This part joins two air cylinders to a chamber's gate; 30 a year. Forward is toward the chamber wall, from the guide rods' plane. Heights are from the free gate's lower edge, "±" from the middle.

- Guide rods: 19.98 across, M10 x 1.25 studs, at ±20.
- Cylinder studs: M10 x 1.25, at ±64, 6 forward.
- Gate: back face 16.8 forward. Its two cams, 14 wide, 23 deep, 58 high, at ±105, slide 12 down and 3.2 forward over rollers. Roller pins, 5 x 40: 8.8 forward at height 16, and 5.7 at 27.6.
- Spring: 16 across, on a pin of 10, 5 forward, from height 8 to a gate lug 22 wide.
- Gate screws: M4, heads of 7 facing back, removable in place: ±105 at 6 and 52, ±5.5 at 52.
- Back rollers: 15.1 behind, met from below.

A bridge passes at 68. Cylinders push 1,257 N; cams slope 15°. Room air.

Rods, cylinders, rollers and spring must hold their places, so the beam is one bar of 6061-T6, 250 x 30 x 64, milled and hard anodised.

Each cam runs in a pocket 14.2 wide and 23 deep, which leaves 7 of wall behind. The pockets are open below, because the cams slide 12 down past the beam.

The roller pins are held on both sides of the cam, in seats reamed before the pockets part them. The cams load the four pins with 1,257 / sin 15° = 4.9 kN, or 1.2 kN each if shared evenly. On 2 x 12.9 x 5 mm² of seat that is 9 MPa.

Seats of 20, 6 deep, place the guide rods, since threads would not set them square. A middle pocket 24 wide takes spring and lug, over a hole for the spring's pin.

Six holes of 7.5 in the back let the gate's screws out. The top edges are chamfered 1, to lead the beam in past the back rollers.

The model, in build123d:

```python
"""Gate beam."""

import math
from build123d import *

UP = (0, 0, 1)
RIGHT = (1, 0, 0)
LEFT = (-1, 0, 0)
BACK = (0, 1, 0)
FRONT = (0, -1, 0)
ON_BASE = (Align.CENTER, Align.CENTER, Align.MIN)


def pair(y, x=0):
    return [(x, -y), (x, y)]


def spaced(count, pitch):
    return [(k - (count - 1) / 2) * pitch for k in range(count)]


TIGHT = 0.02
LEAD_IN = 0.5
LARGE_BUSH = (20, 26, 30)
CHAMBER_LEFT = -260
CYLINDER_X = -292
CYLINDER_Y = 64
ROD_THREAD = (10, 1.25)
GATE_T = 18
GATE_GAP = 3.2
GATE_X = CHAMBER_LEFT - GATE_GAP - GATE_T
ROD_STUD_L = 16
GUIDE_SEAT = 6
BEAM_X, BEAM_W, BEAM_T, BEAM_H, BEAM_LEAD_IN = -298, 250, 30, 64, 1
VALVE_GUIDES = pair(20)
POCKET_R = 3.5
GATE_SCREW_WAY = 7.5
CAM_ANGLE, CAM_Y, CAM_W, CAM_DEPTH, CAM_H, CAM_SCREWS = 15, 105, 14, 23, 58, (6, 52)
CAM_WAY = Vector(math.sin(math.radians(CAM_ANGLE)), 0, -math.cos(math.radians(CAM_ANGLE)))
ROLLER_PITCH = 12
ROLLER_PIN = (5, 40)
SPRING_PIN = (10, 12)
ROLLERS = [Vector(-8, 0, 16) - CAM_WAY * s for s in (0, ROLLER_PITCH)]
SPRING_X = -293
SPRING_SEAT = 8
SPRING_LUG_W = 22
SPRING_LUG_SCREWS = spaced(2, 11)
GATE_SCREWS = [(y, z) for y in (-CAM_Y, CAM_Y) for z in CAM_SCREWS] + [(y, CAM_SCREWS[1]) for y in SPRING_LUG_SCREWS]


def level(points, z, x=0, y=0):
    return [(x + u, y + v, z) for u, v in points]


def upright(points, x, y=0, z=0):
    return [(x, y + u, z + v) for u, v in points]


def facing(point, way):
    """A place whose z runs along way; on upright faces its x lies level."""
    return Plane(point, RIGHT if way[2] else (-way[1], way[0], 0), way).location


def block(x0, x1, y0, y1, z0, z1, r=0, mode=Mode.ADD):
    with BuildSketch(Plane.XY.offset(z0)) as plan:
        with Locations(((x0 + x1) / 2, (y0 + y1) / 2)):
            RectangleRounded(x1 - x0, y1 - y0, r) if r else Rectangle(x1 - x0, y1 - y0)
    extrude(plan.sketch, z1 - z0, mode=mode)


def slab(length, width, z0, z1, r=0, mode=Mode.ADD):
    block(-length / 2, length / 2, -width / 2, width / 2, z0, z1, r, mode)


def drill(points, way, d, depth):
    with Locations(*[facing(p, way) for p in points]):
        Cylinder(d / 2, depth, align=ON_BASE, mode=Mode.SUBTRACT)


def tap(points, way, size, depth):
    """Tapped holes, drawn at the thread's major diameter."""
    drill(points, way, size, depth)


def ream(points, way, d, depth):
    """Reamed or bored seats, with a lead-in."""
    drill(points, way, d, depth)
    with Locations(*[facing(p, way) for p in points]):
        Cone(d / 2 + LEAD_IN, d / 2, LEAD_IN, align=ON_BASE, mode=Mode.SUBTRACT)


def pocket(point, way, width, height, r, depth):
    with BuildSketch(Plane(facing(point, way))) as outline:
        RectangleRounded(width, height, r)
    extrude(outline.sketch, depth, dir=way, mode=Mode.SUBTRACT)


ROLLER_SEATS = [([(GATE_X - BEAM_X + p.X, -way[1] * BEAM_W / 2, p.Z) for p in ROLLERS], way, ROLLER_PIN[0] - TIGHT, ROLLER_PIN[1]) for way in (BACK, FRONT)]

lug_top = CAM_H + 3
with BuildPart() as beam:
    slab(BEAM_T, BEAM_W, 0, BEAM_H, 2)
    chamfer(beam.edges().group_by(Axis.Z)[-1], BEAM_LEAD_IN)
    for y in (-CAM_Y, CAM_Y):  # cam pockets
        pocket((BEAM_T / 2, y, 0), LEFT, CAM_W + 0.2, 2 * (CAM_H + POCKET_R), POCKET_R, CAM_DEPTH)
    for seats in ROLLER_SEATS:
        ream(*seats)
    pocket((BEAM_T / 2, 0, (SPRING_SEAT + lug_top) / 2), LEFT, SPRING_LUG_W + 2, lug_top - SPRING_SEAT, POCKET_R, CAM_DEPTH)
    ream([(SPRING_X - BEAM_X, 0, 0)], UP, SPRING_PIN[0] - TIGHT, SPRING_SEAT)
    ream(level(VALVE_GUIDES, 0), UP, LARGE_BUSH[0], GUIDE_SEAT)  # these seats, not the threads, place the guide rods
    tap(level(VALVE_GUIDES, GUIDE_SEAT) + level(pair(CYLINDER_Y), 0, CYLINDER_X - BEAM_X), UP, ROD_THREAD[0], ROD_STUD_L + 3)
    drill(upright(GATE_SCREWS, -BEAM_T / 2), RIGHT, GATE_SCREW_WAY, BEAM_T - CAM_DEPTH)  # the gate unscrews through these, for a new seal

result = beam.part
```
